Rubber bands hold this glider's wing down, and fingers grip it at the middle, where film alone would be pushed in. We want a firm upper skin there, on the left half, behind the spar.

Coordinates: x outboard from the wing's centre, y aft from the leading edge, z up from the wing's flat underside. The front edge meets the nose skin, 0.8 mm thick, at y = 61.9 mm. The rear edge meets the trailing-edge strip at y = 166. Supports are a 3 mm rib at x = 0 and a 2 mm rib centred at x = 65.3. Between them a 4 mm plywood brace backs the front edge, from y = 62 to 66, with its top 0.2 mm below the skin. It meets the right half's skin on a face that leans 2.5° outboard from x = 0 at the underside, and so stands at x = 0.8 mm at this skin's front edge and 0.2 mm at its rear.

The surface drops gently aft, on radii of 240 and 300 mm, to an 11° slope. It must be flush with its neighbours, as film goes over everything. Two stretched strands of 19 N each bear on it, and turn through about 10° as they cross. One per aircraft, 150 a year.

Two strands of 19 N turning through 10° press down with 2 × 19 × 0.175, about 7 N. They press only where the skin curves, over the front 58 mm, so with about 0.12 N per mm. Midway between the ribs, 61 mm apart, that would bend 0.8 mm wood to 0.12 × 61 / 4 ÷ (0.8² / 6), about 17 MPa. Cedar bears about 50 MPa along its grain and only a few across it, so the grain must run from rib to rib. Thin wood then carries that; open film would dent. I use cedar of 0.8 mm, the same as the nose skin in front, so the two meet without a step.

The piece spans one rib bay. It reaches x = 66.3 mm, the far face of the second rib, and so has that rib's whole 2 mm width to be glued on. Going further would add weight where no band bears. Fore and aft it fills the gap from the nose skin to the trailing-edge strip, about 105 mm along the curve.

It is laser-cut flat, then damped and ironed down over the ribs. With radii of 240 mm and more it bends easily. The inner end has the 2.5° bevel and stands 0.1 mm back from the joint face, so it starts at x = 0.9 mm in front and 0.3 mm at the rear. The flat blank is cut square at x = 0, which leaves that much to be sanded to fit.

The part in FreeCAD (millimetres):

```python
"""Left centre sheeting."""

import math
import FreeCAD as App
import Part
from FreeCAD import Vector

PANEL = 457  # each of the four panels, 18 inches
BAYS = 7
ROOT_CHORD, TIP_CHORD, TIP_SWEEP = 180, 142, 18
DIHEDRAL = 2.5
SECTION = [(40, 168, 0.3, 0.3), (2.5, 52, 0.3, 0.3), (8, 36, 0.3, 0.3), (16, 22, 11, 0.3), (34, 10, 14, 0.3), (100, 0, 0, 0), (240, -5.5, 6, 0.3), (300, -11, 0, 0)]
UNDER = 180
CREST = 0
TAIL = SECTION[-1][1]
EDGE_T = 1.2  # thickness at the trailing edge
TRAILING_W = 14
RIB_T = 2
SHEET_T = 0.8
GLUE = 0.1  # room left at joints that are sanded to fit
PITCH = PANEL / BAYS


def tan(angle):
    return math.tan(math.radians(angle))


def heading(slope):
    return Vector(0, math.cos(math.radians(slope)), math.sin(math.radians(slope)))


def leading_y(f):
    return TIP_SWEEP * f


def trailing_y(f):
    return leading_y(f) + ROOT_CHORD + (TIP_CHORD - ROOT_CHORD) * f


def section_arcs(f):
    """Centre, radius, first and last slope of each arc. The straight on the crest makes up the chord."""
    arcs, point, slope = [], Vector(), UNDER
    for radius, end, root, tip in SECTION:
        centre = point - heading(slope + 90) * radius
        arcs.append((centre, radius, slope, end))
        point, slope = centre + heading(end + 90) * radius + heading(end) * (root + (tip - root) * f), end
    shift = leading_y(f) - (arcs[1][0].y - arcs[1][1])
    crest = trailing_y(f) - shift - point.y - (point.z - EDGE_T) / tan(-TAIL)
    return [(centre + Vector(0, shift + crest * (first <= CREST), 0), radius, first, last) for centre, radius, first, last in arcs]


def contour(f, off, high, low, over):
    """The section's curves from slope high to slope low, off outside the wood; a straight runs back from them to y = over."""
    curves = []
    for centre, radius, first, last in section_arcs(f):
        first, last = min(first, high), max(last, low)
        if first > last:
            start, middle, end = [centre + heading(s + 90) * (radius + off) for s in (first, (first + last) / 2, last)]
            if curves:
                curves.append(Part.LineSegment(curves[-1].EndPoint, start))
            curves.append(Part.Arc(start, middle, end))
    on_wood = end - heading(low + 90) * off
    curves.append(Part.LineSegment(end, end + heading(low) * ((over - on_wood.y) / heading(low).y)))
    return curves


def layer(f, inner, outer, high, low, over):
    """The section of a covering between two offsets."""
    inside, outside = [contour(f, off, high, low, over) for off in (inner, outer)]
    curves = [
        *inside,
        Part.LineSegment(inside[-1].EndPoint, outside[-1].EndPoint),
        *reversed(outside),
        Part.LineSegment(outside[0].StartPoint, inside[0].StartPoint),
    ]
    return Part.Face(Part.Wire([curve.toShape() for curve in curves]))


CENTRE_X = PITCH + RIB_T / 2  # the far face of the rib at x = 65.3, where the sheeting ends
profile = layer(0, inner=-SHEET_T, outer=0, high=CREST, low=TAIL, over=trailing_y(0) - TRAILING_W)
piece = profile.extrude(Vector(CENTRE_X, 0, 0))

# The centre joint leans with the dihedral
height = 30
waste = Part.Face(Part.makePolygon([
    Vector(-1, 0, 0),
    Vector(GLUE, 0, 0),
    Vector(GLUE + height * tan(DIHEDRAL), 0, height),
    Vector(-1, 0, height),
    Vector(-1, 0, 0),
])).extrude(Vector(0, ROOT_CHORD, 0))

result = piece.cut(waste)
Part.show(result)
```
